This piece holds one string's worm gear on the back of a ukulele's head. Datum: the post's axis and the head's surface. The post's journal is 4.95 mm. Its wheel is 13.4 mm across and 3 mm wide, centred 6 mm up. The worm's axis crosses 8.4 mm above the post and 6 mm up; the worm is 6.4 mm across on a 2.95 mm shaft, and with its washers fills 11.4 mm. It goes in endways from the right, followed by a collar with an M7 x 0.5 thread and an 8 mm flange. Tapping screws of 2.2 mm sit 17.5 mm above and 10.2 mm below the post. The next tuner is 39.5 mm away in line. The worm thrusts left with 49 N, and string and wheel together press the post sideways in its hole with about 60 N. It is handled and on show. 120 a year.

Worm and wheel mesh well only if their bores keep their places, so I mill base and both brackets from one piece of brass, then plate it with nickel. At 120 a year no casting tool is needed.

The base is 1.5 mm thick and about 38 mm long, which leaves a gap to the next tuner. The brackets are 2.7 mm thick. The 49 N thrust acts 4.5 mm above the base: 220 N mm on a section of 10.1 x 2.7² / 6 = 12.3 mm³, or 18 MPa. Their lower corners clear the wheel by 0.2 mm.

The left bracket has a plain 3 mm bore, countersunk to 3.6 mm to clear the radius under the worm's shoulder. The right one is tapped M7 x 0.5, wide enough for the worm to pass. Both bores are in line and drilled from the right, in one setting.

The part in FreeCAD (millimetres):

```python
"""Tuner plate right. Plate and both brackets; the worm goes in through the tapped one, M7 x 0.5."""

from math import asin, cos, degrees, radians, sin, tan
import FreeCAD as App
import Part
from FreeCAD import Vector

plate_outline = [(0, 24, 4), (9.8, 16.5, 1.6), (9, 13.5, 2), (9, 3.5, 2), (10, 1, 2), (9.6, -5, 2), (6.4, -8, 3), (3.5, -15, 3)]  # x, y, radius
base_t = 1.5
base_bevel = 0.5
screw_y = (17.5, -10.2)
screw_hole = 2.4
bracket_x, bracket_t, bracket_y, bracket_h, bracket_r = 5.7, 2.7, (3.9, 14), 10.5, 4
module = 0.8
teeth = 14
shift = 0.3
worm_d = 6.4
worm_z = 6
lead_angle = degrees(asin(module / (worm_d - 2 * module)))
wheel_pitch_r = module * teeth / 2 / cos(radians(lead_angle))
wheel_r = wheel_pitch_r + module * (1 + shift)
worm_y = round(wheel_r + worm_d / 2 - 2 * module + 0.1, 1)
shaft_bore = 3
shaft_sink = 3.6
collar_d = 7
journal_bore = 5


def plate_sketch():
    corners = plate_outline + [(-x, y, r) for x, y, r in plate_outline[:0:-1]]
    corners.reverse()
    points = [Vector(x, y, 0) for x, y, _ in corners]
    arcs = []
    for i, (x, y, radius) in enumerate(corners):
        corner = points[i]
        to_last = (points[i - 1] - corner).normalize()
        to_next = (points[(i + 1) % len(points)] - corner).normalize()
        half = to_last.getAngle(to_next) / 2
        setback = radius / tan(half)
        inward = (to_last + to_next).normalize()
        arcs.append((
            corner + to_last * setback,
            corner + inward * (radius / sin(half) - radius),
            corner + to_next * setback,
        ))
    edges = []
    for i, (start, middle, end) in enumerate(arcs):
        edges.append(Part.LineSegment(arcs[i - 1][2], start).toShape())
        edges.append(Part.Arc(start, middle, end).toShape())
    return Part.Face(Part.Wire(edges))


plate = plate_sketch().extrude(Vector(0, 0, base_t))
top_edges = [e for e in plate.Edges if e.BoundBox.ZMin > base_t / 2]
plate = plate.makeChamfer(base_bevel, top_edges)

brackets = []
for x in (-bracket_x - bracket_t, bracket_x):
    bracket = Part.makeBox(bracket_t, bracket_y[1] - bracket_y[0], bracket_h, Vector(x, bracket_y[0], 0))
    ends = [e for e in bracket.Edges if e.BoundBox.ZMin > bracket_h / 2 and e.BoundBox.XLength > bracket_t / 2]
    brackets.append(bracket.makeFillet(bracket_r, ends))
plate = plate.multiFuse(brackets).removeSplitter()

holes = [Part.makeCylinder(journal_bore / 2, base_t + 2, Vector(0, 0, -1))]
holes += [Part.makeCylinder(screw_hole / 2, base_t + 2, Vector(0, y, -1)) for y in screw_y]

shaft_start = Vector(-bracket_x, worm_y, worm_z)
holes.append(Part.makeCylinder(shaft_bore / 2, bracket_t + 1, shaft_start, Vector(-1, 0, 0)))
holes.append(Part.makeCone(shaft_sink / 2, 0, shaft_sink / 2, shaft_start, Vector(-1, 0, 0)))

collar = Part.makeCylinder(collar_d / 2, bracket_t + 1, Vector(bracket_x, worm_y, worm_z), Vector(1, 0, 0))

for tool in holes + [collar]:
    plate = plate.cut(tool)

result = plate.removeSplitter()
Part.show(result)
```
